Four posts hold a quadcopter's battery deck 32 mm above its centre deck, and 8,000 are needed a year. An M3 screw enters each end by 6 mm, and the edge of a live circuit board passes 3.5 mm from the post's axis. In a wall bump the battery pushes sideways with 10 N, shared by the four posts, and the deck should not sway in flight.

Sway decides the material. Aluminium is more than twenty times as stiff as nylon, and a post still weighs only about 1.4 g.

The board's edge limits the diameter. A round post of 5 mm leaves 1 mm of air and needs no turning to line up a flat. It is turned from bar to 32 mm long.

Each end is tapped M3 to a depth of 8 mm, so the 6 mm of screw never bottoms, and the tapping drill goes 1.5 mm deeper. The middle stays solid. Round the thread the wall is 1 mm. Even if a post bends as a free cantilever, 2.5 N × 32 mm on 10.7 mm³ gives 7.5 MPa there, which is small for 6061-T6. A 0.3 mm chamfer takes the sharp edge off both ends.

The part in CadQuery (millimetres):

```python
"""Battery post."""

import cadquery as cq

POST_D, POST_THREAD, BATTERY_POST_L = 5, 8, 32
LEAD_IN = 0.3
length = BATTERY_POST_L

post = (
    cq.Workplane("XY")
    .circle(POST_D / 2)
    .extrude(length)
    .edges("%CIRCLE")
    .chamfer(LEAD_IN)
)
for end in ("<Z", ">Z"):
    post = post.faces(end).workplane().cboreHole(2.5, 3, POST_THREAD, depth=POST_THREAD + 1.5)

result = post
```
